The moving end of a cable chain rides high above a carriage and needs an arm to hold it. The datum is the carriage's mid-length, the beam's mid-height, and the back face of an upright plate on the carriage. That plate has M5 threads 37 mm left and 68 mm up, and 50 mm left and 86 mm up. The chain's end stands on a steel bar whose underside is at 165 mm; the bar has M4 threads 108 and 136 mm to the left and 44 mm behind the plate's face. A fixed shelf and the chain on it begin 10 mm behind that face and reach 107 mm up. The arm carries about 1 kg, and the carriage stops along its travel at up to 50 m/s². 300 a year.

The load is 1 kg × 50 m/s² = 50 N along the travel, roughly 100 mm above the screws. I lay the arm's web flat against the plate, so that it takes this force in its own plane, where sheet is stiff. The moment of 5 N m over screws 22 mm apart gives about 230 N a screw, easy for M5. The load sits 49 mm behind the web's face and twists the web as well, with 2.5 N m: about 17 MPa where it is narrowest, at 27 mm.

A 4 mm web also fits the 10 mm gap before the shelf, with room for low screw heads. It slants up and left from a foot 43 mm wide to a top 51 mm wide. There a single bend of 4 mm inside radius turns it back into a flange 54 mm deep, which passes over the chain's lower run and carries the bar on two M4 screws.

Laser-cut S355 with one bend needs no welding, and zinc protects it.

The model, in build123d:

```python
"""Chain arm.

The origin is at the carriage's mid-length, on the plate's back face, 157 mm above the beam's mid-height.
x points left, y up and z back.
"""

from collections import namedtuple
from functools import cache
from build123d import *

UP = (0, 0, 1)
DOWN = (0, 0, -1)
CLEAR = {2.5: 2.9, 3: 3.4, 4: 4.5, 5: 5.5, 6: 6.6, 8: 9}
LEAD_IN = 0.4
REAM_STOCK = 0.2
DRILL_POINT = 0.18  # length of a 140 degree point, in diameters
Bore = namedtuple("Bore", "kind d depth way spots through pitch", defaults=(False, 0))


def drilled(d, depth, way, spots, through=True):
    return Bore("drill", d, depth, way, spots, through)


def pilot(bore):
    """Diameter and depth of the drilled hole under a thread or a reamed hole."""
    if bore.kind == "tap":
        return round(bore.d - bore.pitch + 0.01, 1), bore.depth + 3 * bore.pitch
    return bore.d - REAM_STOCK, bore.depth + 1


PAD_FACE = -8
ARM_SCREWS = [(-37, 68), (-50, 86)]
Chain = namedtuple("Chain", "pitch height inside outside pin bar radius")
LONG_CHAIN = Chain(45, 36, 58, 76, 14, 24, 50)
CHAIN_START = (14, 41, 89)
CHAIN_Y = CHAIN_START[1]
MOVING_END_AT = (-86, CHAIN_Y, CHAIN_START[2] + 2 * LONG_CHAIN.radius)
SHEET_T, BEND_R = 4, 4
BEND = SHEET_T + BEND_R
Bracket = namedtuple("Bracket", "web flange cutouts holes")
BAR_T, BAR_SCREWS = 6, [(-136, 36), (-108, 36)]
BAR_Z = MOVING_END_AT[2] - LONG_CHAIN.height / 2 - BAR_T
ARM_BEND_Z = BAR_Z - BEND
CHAIN_ARM = Bracket(  # seen from behind; its flange reaches back over the long chain
    [(95, 0), (95, 24, 2), (60, 60, 2), (20, 60, 2), (20, 96, 2), (63, 96), (146, 10), (146, 0)],
    [(95, BEND), (95, 54, 2), (146, 54, 2), (146, BEND)],
    [(CLEAR[4], -x, y - PAD_FACE) for x, y in BAR_SCREWS],
    [drilled(CLEAR[5], SHEET_T, DOWN, [(-x, z - ARM_BEND_Z, SHEET_T) for x, z in ARM_SCREWS])])


def outline(points, plane=Plane.XY):
    """A closed outline on the plane; a third number rounds its corner."""
    with BuildSketch(plane) as sketch:
        turning = sum(a[0] * b[1] - b[0] * a[1] for a, b in zip(points, [*points[1:], points[0]]))
        Polygon(*[p[:2] for p in (points if turning > 0 else points[::-1])], align=None)
        for u, v, radius in (p for p in points if len(p) > 2 and p[2]):
            fillet(sketch.vertices().sort_by_distance((u, v, 0))[0], radius)
    return sketch.sketch


def at_x(x):
    return Plane.YZ.offset(x)


def at_y(y):
    """The plane of x and z at y; it faces -y, which is down on the arm."""
    return Plane.XZ.offset(-y)


def half_section(profile):
    return outline([(0, profile[0][1]), *[(d / 2, z) for d, z in profile if d], (0, profile[-1][1])], Plane.XZ)


@cache
def hole_shape(kind, d, depth, through, pitch):
    """What a hole takes away, from its mouth at the origin along +z."""
    profile = [(d, 0), (d, depth)]
    if kind in ("ream", "bore"):
        profile = [(d + 2 * LEAD_IN, 0), (d, LEAD_IN), (d, depth)]
    if kind == "lead":
        profile = [(d + 2 * depth, 0), (d - 2 * depth, 2 * depth)]
    if kind == "sink":
        profile = [(2.24 * d, 0), (CLEAR[d], (2.24 * d - CLEAR[d]) / 2), (CLEAR[d], depth)]  # ISO 10642
    if not through and kind in ("tap", "ream"):
        core, deep = pilot(Bore(kind, d, depth, UP, [], through, pitch))
        profile += [(core, depth), (core, deep)]
    if not through and kind in ("tap", "ream", "drill"):
        profile.append((0, profile[-1][1] + DRILL_POINT * profile[-1][0]))
    with BuildPart() as shape:
        revolve(half_section(profile), Axis.Z)
    return shape.part


def drill(holes):
    """Cuts the listed holes in the piece that is being built."""
    for bore in holes:
        shape = hole_shape(bore.kind, bore.d, bore.depth, bore.through, bore.pitch)
        with Locations(*[Plane(spot, z_dir=bore.way).location for spot in bore.spots]):
            add(shape, mode=Mode.SUBTRACT)


sizes = CHAIN_ARM

first, last = sizes.flange[0][0], sizes.flange[-1][0]
flange = outline(sizes.flange)
with BuildPart() as piece:
    extrude(outline([(u, -v, *r) for u, v, *r in sizes.web]), SHEET_T)
    with BuildSketch(at_x(first)):
        with Locations((0, BEND)):
            Circle(BEND)
            Circle(BEND_R, mode=Mode.SUBTRACT)
            Rectangle(BEND, BEND, align=(Align.MIN, Align.MAX), mode=Mode.INTERSECT)
    extrude(amount=last - first)
    with BuildSketch(at_y(BEND)):
        add(flange)
        for d, u, v in sizes.cutouts:
            with Locations((u, v)):
                Circle(d / 2, mode=Mode.SUBTRACT)
    extrude(amount=SHEET_T)
    drill(sizes.holes)

result = piece.part
```
